- One of two upright sides of a crawl cube, which children climb over and crawl through.
- Datum: the cube's middle at floor level; x toward the ladder side, z up. The sides stand 410 mm apart, and every cross piece is 420 long.
- Top panel: 306 x 15 mm in section, level, centred at (0, 436); screws at x = -127, 0 and 127.
- Climbing wall: 356 x 15 mm in section, leaning in by 8 degrees, centred at (-191, 233); screws at its middle and 132 mm either way along it.
- Four 28 mm rungs, their ends chamfered 1 mm, at (174.9, 347), (188.4, 250.9), (201.9, 154.9) and (215.4, 58.8); screws 4 mm above each axis, along the same lean.
- All screws are 4 mm, countersunk, from outside.
- A child crawls through this side: at least 270 mm clear.
- 500 N straight down on any rung, or on the wall's lowest step at x = -206, must not tip the cube.
- Indoors; 3,000 a year.

Tipping decides the outline. The outermost step is at 215 mm, so the side must bear on the floor beyond that. Its lower corners have a 50 mm radius, but the floor line cuts them 10 mm up the curve, and flat sole reaches 225 mm.

The board is 15 mm plywood, 463 high, with edges leaning 8 degrees like the wall and the rungs. Top corners are rounded to 60 mm.

The opening is 306 mm across, centred 236 up. It leaves 22 mm of wood to the nearest rung pocket and 39 to the top panel's groove.

Rungs and panels stand 5 mm deep in pockets and grooves, each 0.5 mm wider than what it takes. Their walls carry the weight. A rung's chamfer leaves 4 mm of its end bearing: 500 / (28 x 4) = 4.5 MPa. The screws hold the side on and keep the rungs from turning. Groove corners keep a 3.5 mm radius, which a router cutter can leave.

A CNC router cuts the inner face, then the board is turned for the countersinks. Outline and opening are rounded to 3 mm and lacquered.

The model, in FreeCAD:

```python
"""Cube side back, lying flat: x as in the brief, y up from the floor, the inner face on z = 0 and the board below it."""

import math
import FreeCAD as App
import Part
from FreeCAD import Vector

PANEL_T = 15
EDGE_R = 3  # on the outline and the crawl opening, both faces
RUNG_D = 28
PLAY = 0.5  # in every housing and seat, before the coats
HOUSING, POCKET_D, GROOVE_W = 5, RUNG_D + PLAY, PANEL_T + PLAY  # rungs and panels are let into the sides
CORNER_R = 3.5  # inside stopped grooves
OFF_AXIS = 4  # a rung's screws stand off its axis, so that it can't spin in its pockets
SCREW_HEAD = 8
SCREW_HOLE = 4.5
CUBE_BASE = 508
CUBE_H = 463
CUBE_LEAN = 8
CUBE_FOOT_R, CUBE_TOP_R = 50, 60
FOOT_CUT, FOOT_BLEND = 10, 8  # the floor cuts the lower corners short, so that the sides bear beyond every step
CRAWL_D, CRAWL_Z = 306, 236
TOP_L, TOP_Z, TOP_PITCH = 306, 436, 127
FACE_INSET = 30  # middle of the wall and of the rungs, from the sloping edges
WALL_L, WALL_Z, WALL_PITCH = 356, 233, 132
STEP_Z, STEP_PITCH, STEP_COUNT = 347, 97, 4  # the cube's rungs, from the top one down


def sin(degrees):
    return math.sin(math.radians(degrees))


def cos(degrees):
    return math.cos(math.radians(degrees))


def tan(degrees):
    return math.tan(math.radians(degrees))


def polar(length, degrees, start):
    return start + Vector(length * cos(degrees), length * sin(degrees), 0)


def row(pitch, count):
    """Evenly spaced places along x, about the origin."""
    return [Vector((k - (count - 1) / 2) * pitch, 0, 0) for k in range(count)]


def face_x(z):
    """Distance of the cube's wall or rungs from its middle, at height z."""
    return CUBE_BASE / 2 - z * tan(CUBE_LEAN) - FACE_INSET / cos(CUBE_LEAN)


STEP_WAY = 90 + CUBE_LEAN
STEPS = [polar(-k * STEP_PITCH, STEP_WAY, Vector(face_x(STEP_Z), STEP_Z, 0)) for k in range(STEP_COUNT)]
TOP_SCREWS = row(TOP_PITCH, 3)
WALL_SCREWS = row(WALL_PITCH, 3)
TOP_PLACE = App.Placement(Vector(0, TOP_Z, 0), App.Rotation())
WALL_PLACE = App.Placement(Vector(-face_x(WALL_Z), WALL_Z, 0), App.Rotation(Vector(0, 0, 1), 90 - CUBE_LEAN))
SIDE_GROOVES = [(TOP_PLACE, TOP_L), (WALL_PLACE, WALL_L)]
SIDE_SCREWS = [polar(OFF_AXIS, STEP_WAY, at) for at in STEPS]
SIDE_SCREWS += [
    place.multVec(at)
    for place, screws in ((TOP_PLACE, TOP_SCREWS), (WALL_PLACE, WALL_SCREWS))
    for at in screws
]


def is_level(edge):
    return abs(edge.Vertexes[0].Z - edge.Vertexes[-1].Z) < 1e-4


def upright_edges(shape, y):
    """Edges along z that stand at the given y."""
    return [e for e in shape.Edges if not is_level(e) and all(abs(v.Y - y) < 1e-4 for v in e.Vertexes)]


def side_groove(place, length):
    """Housing for the top or the wall"""
    length += 2 * PLAY
    groove = Part.makeBox(length, GROOVE_W, HOUSING, Vector(-length / 2, -GROOVE_W / 2, -HOUSING))
    groove = groove.makeFillet(CORNER_R, [e for e in groove.Edges if not is_level(e)])
    groove.Placement = place
    return groove


def make_cube_side_back():
    foot_x = CUBE_BASE / 2 + FOOT_CUT * tan(CUBE_LEAN)
    top_x = CUBE_BASE / 2 - CUBE_H * tan(CUBE_LEAN)
    floor = Part.makeBox(2 * CUBE_BASE, FOOT_CUT, PANEL_T, Vector(-CUBE_BASE, -FOOT_CUT, -PANEL_T))
    crawl = Part.makeCylinder(CRAWL_D / 2, PANEL_T, Vector(0, CRAWL_Z, -PANEL_T))

    corners = [(-foot_x, -FOOT_CUT), (foot_x, -FOOT_CUT), (top_x, CUBE_H), (-top_x, CUBE_H)]
    points = [Vector(x, y, -PANEL_T) for x, y in corners]
    outline = Part.makePolygon(points + points[:1])
    side = Part.Face(outline).extrude(Vector(0, 0, PANEL_T))
    side = side.makeFillet(CUBE_FOOT_R, upright_edges(side, -FOOT_CUT))
    side = side.makeFillet(CUBE_TOP_R, upright_edges(side, CUBE_H))
    side = side.cut(floor)
    side = side.makeFillet(FOOT_BLEND, upright_edges(side, 0))
    side = side.cut(crawl)
    side = side.makeFillet(EDGE_R, [e for e in side.Edges if is_level(e)])

    for place, length in SIDE_GROOVES:
        side = side.cut(side_groove(place, length))
    for at in STEPS:
        side = side.cut(Part.makeCylinder(POCKET_D / 2, HOUSING, at - Vector(0, 0, HOUSING)))
    for at in SIDE_SCREWS:
        outside = at - Vector(0, 0, PANEL_T)
        hole = Part.makeCylinder(SCREW_HOLE / 2, PANEL_T, outside)
        head = Part.makeCone(SCREW_HEAD / 2, 0, SCREW_HEAD / 2, outside)
        side = side.cut(hole.fuse(head))
    return side.removeSplitter()


result = make_cube_side_back()
Part.show(result)
```
